Background: a washing tank at up to 70 °C stands in a hall at 20 °C. Belts of tube run round its outside, and the wall between them needs insulating. This part covers one such band on a long wall.

Requirements, with heights from the tank's floor:
- The band lies between belt faces at 615 and 995 mm. The belts stand 100 mm out from the wall.
- The wall is 2806 mm long outside, flat, with nothing passing through it here.
- The end walls carry a layer 25 mm thick. Its edges end at this wall's outer face and should be covered.
- No more than 110 W may pass through the band.
- Damp, and some alkaline drips from above.
- It goes on after the belts are welded. Twelve a year.

Closed-cell EPDM foam suits a damp place, because it takes up no water, and it bends enough to be worked in between two belts. It is cut from sheet and glued to the wall.

At 0.04 W/mK and 25 mm thick, the strip passes 0.04 x 1.07 m² x 50 K / 0.025 m = 86 W. It lies well within the belts' 100 mm, so nothing behind the cladding can rub on it.

The height is 376 mm, 2 mm short of each belt, so that a weld bead or a slightly bowed tube doesn't buckle it. The length is 2856 mm: 25 mm beyond the wall at each end, which covers the edges of the end walls' foam and closes the corners. With no ports in this band it stays a plain rectangle.

The model, in CadQuery:

```python
"""Front insulation C."""

import cadquery as cq

BELT = (100, 50, 3)
TANK_L = 2800
TANK_H = 1623
TANK_SHEET = 3
WALL_X = TANK_L / 2 + TANK_SHEET
BELT_Z = (290, 590, 1020, TANK_H - TANK_SHEET - BELT[1] / 2)
FOAM, FOAM_PLAY = 25, 2
BANDS = list(zip((0, *(z + BELT[1] / 2 for z in BELT_Z)), (z - BELT[1] / 2 for z in BELT_Z)))

band = 2

low, high = BANDS[band]
result = (
    cq.Workplane("XY", origin=(0, -FOAM, low + FOAM_PLAY))
    .box(2 * (WALL_X + FOAM), FOAM, high - low - 2 * FOAM_PLAY, centered=(True, False, False))
)
```
